- Purpose: connect a pluggable module's metal underside, the port's floor plate and the board's ground copper, just ahead of the connector.
- Datum: the floor's rear edge, y positive toward the front; floor's top z = 0; mm.
- Floor: 0.25 thick. Four pockets, 3.5 wide, from y = 5.7 to 7.0, at 4.1 pitch about the centre.
- Under the floor: two barbs, 1.2 wide, at x = ±2, free ends at y = 3.6, 0.2 deep. Two props, 1.2 wide, at x = ±5.6, run from y = 2.55 to 3.55 down to the board.
- Board: z = -0.85, bare copper.
- Module: underside 0.05 to 0.35 above the floor. It arrives from the front and slides over this part, 100 times in its life.
- Connector: starts 1.3 behind the edge.
- Range -40 to 85 °C; 200,000 a year.

One spring has to touch three things, so it wraps the floor's edge: arched fingers above, a tail below. It is 0.05 mm stainless 301, hard enough to spring back, nickel plated for contact and stamped in a progressive die.

The module comes from the fingertips' side and would catch a free end. Each of the four fingers, 2.9 mm wide, therefore dips into its pocket. Flattened, it is 6.6 mm long, still short of the pocket's end at 7.0. The arch's 4.3 mm radius keeps the strain near 0.58% when flat.

The tail has four slots of 1.6 x 1 mm. The barbs catch the inner two and the props pass through the outer two. Ahead of the slots it splits into four fingers that, free, reach 0.35 mm below the board's top, so the board preloads them. The barbs are shallow, so the hold needs a pull test.

CAD program (FreeCAD, mm):

```python
"""Inner gasket."""

from math import copysign, cos, degrees, radians, sin, tan

import FreeCAD as App
import Part
from FreeCAD import Vector

CORNER = 0.15
SHEET = 0.25
BEND_R = 0.5
FOIL, FOIL_R, LAND = 0.05, 0.2, 0.5
ARCH_ANGLE, ARCH_R = 20, 4.3  # so gentle that a finger springs back from flat
SLIT_FROM, SLIT_TO = 0.3, 8  # the slits run out at the fingers' tips
FLANK = FOIL + ARCH_R * tan(radians(ARCH_ANGLE / 2))
ARCH = [LAND, (ARCH_ANGLE, ARCH_R), FOIL, (-2 * ARCH_ANGLE, ARCH_R), FLANK]
LEAN, TAIL_FLAT = 15, 3.45  # the hook's leg leans back onto the sheet
PINCH = 0.04
BULGE = 2 * (FOIL_R + FOIL) - SHEET  # its fold stands so far off the sheet
JOGGLE = (BULGE - FOIL - (2 * FOIL_R + FOIL) * (1 - cos(radians(LEAN)))) / sin(radians(LEAN))
BRIDGE = [(90, FOIL_R), FOIL, (90, FOIL_R), FOIL, (LEAN, FOIL_R), JOGGLE]
TAIL_JAW = [*BRIDGE, (degrees(PINCH / TAIL_FLAT) - LEAN, FOIL_R), TAIL_FLAT]
TAIL = [*TAIL_JAW, (-28, BEND_R), 1.8, (45, BEND_R), 0.25]  # free, its fingers reach 0.35 below the board's top
FOIL_HOLE = (1.6, 1)
BARB_X, PROP_X, TAIL_HOLE, TAIL_SLIT = 2, 5.6, 3.2, 4  # holes and slits in the tail
TUCK = 0.7
POCKETS = 4
POCKET_PITCH = 4.1
INNER_GASKET = dict(width=15.2, slits=POCKETS - 1, pitch=POCKET_PITCH, gap=1.2, arch=[*ARCH[:-1], FLANK + TUCK],
                    hook=TAIL, holes=(-PROP_X, -BARB_X, BARB_X, PROP_X), hole_y=TAIL_HOLE)


def strip(start, heading, path, thickness):
    """The section of bent strip, about its middle line."""
    (y, z), way = start, radians(heading)
    runs = []  # each move's start, middle (of an arc) and end, with the heading there
    for move in path:
        run = [(y, z, way)]
        if isinstance(move, tuple):
            turn = radians(move[0])
            radius = copysign(move[1] + thickness / 2, turn)
            for _ in range(2):
                ahead = way + turn / 2
                y += radius * (sin(ahead) - sin(way))
                z += radius * (cos(way) - cos(ahead))
                way = ahead
                run.append((y, z, way))
        else:
            y, z = y + move * cos(way), z + move * sin(way)
            run.append((y, z, way))
        runs.append(run)

    def beside(station, offset):
        y, z, way = station
        return Vector(0, y - offset * sin(way), z + offset * cos(way))

    def side(offset):
        edges = []
        for run in runs:
            points = [beside(station, offset) for station in run]
            edges.append(Part.Arc(*points).toShape() if len(points) == 3 else Part.makeLine(*points))
        return edges

    half = thickness / 2
    first, last = runs[0][0], runs[-1][-1]
    end_cap = Part.makeLine(beside(last, half), beside(last, -half))
    start_cap = Part.makeLine(beside(first, -half), beside(first, half))
    return Part.Face(Part.Wire([*side(half), end_cap, *reversed(side(-half)), start_cap]))


def slit(x, slit_from, gap):
    """A slit with a round root, open towards the tips."""
    r = gap / 2
    root = slit_from + r
    left, right = Vector(x - r, root, -ARCH_R), Vector(x + r, root, -ARCH_R)
    arc = Part.Arc(left, Vector(x, slit_from, -ARCH_R), right).toShape()
    sides = Part.makePolygon([right, Vector(x + r, SLIT_TO, -ARCH_R), Vector(x - r, SLIT_TO, -ARCH_R), left])
    return Part.Face(Part.Wire([arc, *sides.Edges])).extrude(Vector(0, 0, 2 * ARCH_R))


def gasket(width, slits, pitch, gap, arch, hook, holes, hole_y):
    """Arched fingers that slide on z = 0, hooked round a sheet's edge at y = 0."""
    legs = []
    for heading, path, slit_from in (0, arch, SLIT_FROM), (180, hook, TAIL_SLIT):
        section = strip((0, FOIL / 2), heading, path, FOIL)
        leg = section.translated(Vector(-width / 2, 0, 0)).extrude(Vector(width, 0, 0))
        slots = [slit((i - (slits - 1) / 2) * pitch, slit_from, gap) for i in range(slits)]
        legs.append(leg.cut(slots))
    windows = []
    for x in holes:
        corner = Vector(x - FOIL_HOLE[0] / 2, hole_y - FOIL_HOLE[1] / 2, PINCH - 2 * SHEET)
        window = Part.makeBox(*FOIL_HOLE, SHEET, corner)
        upright = [edge for edge in window.Edges if edge.BoundBox.ZLength > SHEET / 2]
        windows.append(window.makeFillet(CORNER, upright))
    return legs[0].fuse(legs[1]).cut(windows).removeSplitter()


result = gasket(**INNER_GASKET)
Part.show(result)
```
